A child winds a clockwork robot with this knob on its back. Datum: the motor's axis, at the inner face of the torso's wall; outward is positive.

1. The knob turns in a 38.8 mm hole in that wall and must not pull out. The motor case stands at -2 mm.
2. Inside it sits a slipping clutch, from -1.6 to +4 mm. Its body is 15.7 mm in radius, and four sprung noses, 90 degrees apart, reach 17.4 mm. Each has a steep driving face, 10 degrees off radial, a 1.3 mm flat crest and a sloping back. The knob winds clockwise, seen from outside.
3. The motor's shaft ends in a 3.4 mm journal, from +4 to +10 mm, on which the knob can centre.
4. The clutch slips at 0.4 N m; the knob must bear that for life.
5. A four-year-old's fingers need a good grip.
6. 50,000 a year.

Grip outside and clutch ring inside can be one moulding in ABS, which is stiff and needs no paint.

The dome is 38 mm across and turns freely in the hole. A flange of 20.5 mm radius and 1.6 mm thickness stays behind the wall, with 0.2 mm to wall and motor case. Two crossed bars form four ribs, 2.4 mm high beside the ball and 1.4 mm at the rim, and a ball in the middle gives the fingertips a hold. At 0.4 N m the rim takes 0.4/0.019 = 21 N.

Inside are twelve sawtooth notches. Twelve divides by four, so all the noses drop in together and share the load: 0.4/(4 × 0.0167) = 6 N each. The notches are 1.6 mm deep for noses that reach 1.4 mm in, and 1.4 mm of wall remains behind them.

A 3.6 mm bore in a central boss runs on the journal and keeps the ring concentric with the clutch. The knob parts at its flange, and all inner detail draws toward the motor.

The model, in OpenSCAD:

```openscad
// Winder. Z runs along the motor's axis into the robot: the brief's datum lies at Z = -21.7, and outward is -Z.

$fn = 144;
eps = 0.01;

FINE_DRAFT = 0.6;
WALL = 1.5;
LEAD_IN = 0.3;
END_PLAY = 0.2;
KNOB_R = 19;
KNOB_FLANGE_R = 20.5;
KNOB_FLANGE_Z = [-21.5, -19.9];
DOME_Z = [-26.4, -32];
BALL_R = 7;
BALL_Z = -33;
KNOB_RIB_W = 3.2;
KNOB_RIB_H = 2.4;
DOME_R = 17;
CLUTCH_Z = [-25.7, -20.1];
CLUTCH_R = 16;
CLUTCH_NOTCHES = 12;
CLUTCH_DEPTH = 1.4;
CLUTCH_FLANK = 80;
CLUTCH_RAMP = 26;
CLUTCH_NOSE_W = 1.3;
KNOB_PIN_D = 3.4;

rib_end = KNOB_R - 0.6;
boss_z = CLUTCH_Z[0] - END_PLAY;
ball_end = BALL_Z - BALL_R;

// How far a drafted wall moves over its depth.
function lean(depth, taper = FINE_DRAFT) = abs(depth) * tan(taper);

function polar(radius, angle) = radius * [cos(angle), sin(angle)];

function bearing(point) = atan2(point.y, point.x);

function swung(point, angle) = polar(norm(point), bearing(point) + angle);

// Points of the clockwise arc from a to b.
function arc(a, b, radius, steps = 32) =
    let (
        chord = b - a,
        half = norm(chord) / 2,
        side = [-chord.y, chord.x] / norm(chord),
        centre = (a + b) / 2 - side * sqrt(radius * radius - half * half),
        first = bearing(a - centre),
        sweep = 2 * asin(half / radius)
    )
    [a, for (i = [1 : steps - 1]) centre + polar(radius, first - sweep * i / steps), b];

function left_normal(a, b) = [a.y - b.y, b.x - a.x] / norm(b - a);

// Moves every side of a counterclockwise polygon inward, with sharp corners.
function inset_outline(points, amount) =
    let (n = len(points))
    [for (i = [0 : n - 1])
        let (
            u = left_normal(points[(i + n - 1) % n], points[i]),
            v = left_normal(points[i], points[(i + 1) % n])
        )
        points[i] + amount * (u + v) / (1 + u * v)];

// A pocket that opens upward and narrows toward its floor.
module pocket(points, mouth, floor_z, taper = FINE_DRAFT) {
    n = len(points);
    low = inset_outline(points, lean(mouth - floor_z, taper));
    high = inset_outline(points, -lean(eps, taper));
    polyhedron(
        points = [
            for (p = low) [p.x, p.y, floor_z],
            for (p = high) [p.x, p.y, mouth + eps]
        ],
        faces = [
            [for (i = [0 : n - 1]) i],
            [for (i = [0 : n - 1]) 2 * n - 1 - i],
            for (i = [0 : n - 1]) [i, n + i, n + (i + 1) % n],
            for (i = [0 : n - 1]) [i, n + (i + 1) % n, (i + 1) % n]
        ],
        convexity = 10
    );
}

// A hole with a lead-in, d across at its mouth.
module socket(d, mouth, floor_z) {
    translate([0, 0, floor_z])
        cylinder(h = mouth - floor_z + eps, r1 = d / 2 - lean(mouth - floor_z), r2 = d / 2);
    translate([0, 0, mouth - 2 * LEAD_IN])
        cylinder(h = 2 * LEAD_IN + eps, r1 = d / 2 - LEAD_IN, r2 = d / 2 + LEAD_IN + eps);
}

module knob_profile(inset) {
    radius = KNOB_R - inset;
    ball = BALL_R - inset;
    edge = [radius, DOME_Z[0] + inset * 0.6];
    crown = [ball + 0.1, DOME_Z[1] + inset];
    polygon([
        [0, KNOB_FLANGE_Z[1]],
        [radius + 0.1, KNOB_FLANGE_Z[1]],
        each arc(edge, crown, DOME_R - inset),
        each arc([ball, BALL_Z], [0, BALL_Z - ball], ball)
    ]);
}

module body() {
    rotate_extrude() {
        knob_profile(0);
        translate([0, KNOB_FLANGE_Z[0]])
            square([KNOB_FLANGE_R, KNOB_FLANGE_Z[1] - KNOB_FLANGE_Z[0]]);
    }
}

module ribs() {
    root_z = DOME_Z[0] + 1;
    tip_z = BALL_Z - 3;
    root_w = (KNOB_RIB_W + 1) / 2;
    tip_w = root_w - lean(root_z - tip_z, 5);
    intersection() {
        rotate_extrude()
            polygon([
                [BALL_R - 2, root_z],
                [rib_end, root_z],
                each arc(
                    [rib_end - 0.4, DOME_Z[0] - KNOB_RIB_H],
                    [BALL_R - 2, DOME_Z[1] - KNOB_RIB_H - 0.3],
                    DOME_R + KNOB_RIB_H
                )
            ]);
        union()
            for (angle = [45, -45])
                rotate([0, 0, angle])
                    rotate([90, 0, 90])
                        linear_extrude(height = 2 * KNOB_R + 4, center = true)
                            polygon([[-tip_w, tip_z], [tip_w, tip_z], [root_w, root_z], [-root_w, root_z]]);
    }
}

// The hollow around the boss
module cavity() {
    boss_r = KNOB_PIN_D / 2 + WALL;
    wall_r = CLUTCH_R - 0.05;
    rotate_extrude()
        intersection() {
            knob_profile(WALL);
            polygon([
                [boss_r + lean(boss_z - ball_end), ball_end],
                [wall_r - lean(KNOB_FLANGE_Z[1] - ball_end), ball_end],
                [wall_r, KNOB_FLANGE_Z[1]],
                [boss_r, KNOB_FLANGE_Z[1]],
                [boss_r, boss_z]
            ]);
        }
}

// Foot and top of the steep flank on which the winding bears, and the end of the flat that follows; the notch lies on +X.
function clutch_flank(depth, width) =
    let (top = depth / tan(CLUTCH_FLANK))
    [[CLUTCH_R, 0], [CLUTCH_R + depth, top], [CLUTCH_R + depth, top + width]];

tooth = [
    each clutch_flank(CLUTCH_DEPTH + END_PLAY, CLUTCH_NOSE_W + 2 * END_PLAY),
    polar(CLUTCH_R, CLUTCH_RAMP)
];

module winder() {
    difference() {
        union() {
            body();
            ribs();
        }
        cavity();
        // The sawtooth ring of the overwind clutch, and the bore that centres the knob on the arbor
        pocket(
            [for (k = [0 : CLUTCH_NOTCHES - 1]) for (corner = tooth) swung(corner, k * 360 / CLUTCH_NOTCHES)],
            KNOB_FLANGE_Z[1],
            boss_z
        );
        socket(KNOB_PIN_D + END_PLAY, boss_z, ball_end + 2 * WALL);
    }
}

winder();
```
